Removable steel covers on a tracked mower need fixing points that stand up from the frame. One design serves eight places: six behind 3 mm covers, two under a 2 mm lid.

- Datum: the flat mild steel surface that the part stands on.
- The cover lies square to that surface, against the part's face. Its screw, a flange bolt M6 × 10, sits 19 mm from the surface.
- Nobody can reach behind to hold a nut.
- Where a clutch is lifted out past it, the part may reach 45 mm from the surface and be 48 mm wide, centred on the screw.
- Load: 200 N at the screw, square to the cover.
- Vibration, mud and frequent removal of the covers.
- 2,400 a year.

With no access for a nut, the thread has to be in the part. I use 6 mm S235 plate, tapped M6, which gives six turns. An M6 × 10 bolt passes 3 mm of cover and still fills the whole thread; under the 2 mm lid it stands out 2 mm.

The blank is 32 mm wide and 33 mm high, so it stays inside the room beside the clutch. The laser cuts the outline and the tapping hole together, and no bend is needed. The straight lower edge is welded to the frame. Its outer corners have an 8 mm radius.

The 200 N load bends the root with 200 × 19 / (32 × 6² / 6) = 20 MPa. The thread is masked before the powder coat.

The model, in build123d:

```python
"""Cover tab."""

from build123d import *

PLATE = 6
TAB_HOLE = 19
CUT = Mode.SUBTRACT


def outline(plane, points):
    """A polygon; a third number rounds its corner."""
    with BuildSketch(plane) as sketch:
        Polygon(*[p[:2] for p in points], align=None)
        for u, v, r in (p for p in points if len(p) > 2):
            fillet(sketch.vertices().sort_by_distance((u, v, 0))[0], r)
    return sketch.sketch


def pad(plane, points, height, mode=Mode.ADD):
    """Extrudes a polygon along its plane's normal."""
    extrude(outline(plane, points), amount=height, dir=plane.z_dir, mode=mode)


def holes(plane, d, points, reach=12):
    """Round holes that go so far to each side of the plane."""
    with BuildSketch(plane) as sketch:
        with Locations(*points):
            Circle(d / 2)
    extrude(sketch.sketch, amount=reach, both=True, mode=CUT)


with BuildPart() as tab:
    pad(Plane.YZ, [(-16, 0), (16, 0), (16, 33, 8), (-16, 33, 8)], PLATE)
    holes(Plane.YZ, 6, [(0, TAB_HOLE)])

result = tab.part
```
